Please draw the plate that closes the underside of a robot's cast foot and keeps chips and vermin out of the cable room. It carries no load.

The foot has a round rebate, 346 mm in diameter and 7 mm deep, measured up from the floor face. In it are four M5 threads on a 330 mm circle, at 45° to the robot's front. Nothing may stand below the floor face, screw heads included (button heads, 2.75 mm high). Some condensation and coolant will find its way into the room above and must not collect there. We build 500 robots a year, one plate each.

A flat disc does the whole job, so it is laser-cut from 2 mm DC01 sheet and painted, with no bends and no machining.

The diameter is 344 mm, which leaves 1 mm all round in the rebate. Against the rebate's floor, the plate's lower face is 5 mm above the ground. A button head of 2.75 mm then still clears the floor by 2.25 mm, so the holes need no countersinks.

The four holes are 5.5 mm for M5, with a little over 4 mm of sheet left to the edge. A 4 mm hole in the middle lets water weep out.

CAD program (OpenSCAD, mm):

```openscad
// Bottom plate. z = 0 is its lower face, 5 mm above the floor face; z points up.

$fn = 360;
eps = 0.01;

CLEAR_5 = 5.5;
BOTTOM_D = 346;
BOTTOM_T = 2;
BOTTOM_SCREWS = 330;
WEEP_D = 4;

// Children evenly spaced on a bolt circle.
module ring(circle, count, first = 0) {
    for (k = [0 : count - 1])
        rotate([0, 0, first + 360 * k / count])
            translate([circle / 2, 0, 0])
                children();
}

module hole(diameter) {
    translate([0, 0, -eps])
        cylinder(d = diameter, h = BOTTOM_T + 2 * eps);
}

difference() {
    cylinder(d = BOTTOM_D - 2, h = BOTTOM_T);
    ring(BOTTOM_SCREWS, 4, 45) hole(CLEAR_5);
    hole(WEEP_D);       // with a weep hole
}
```
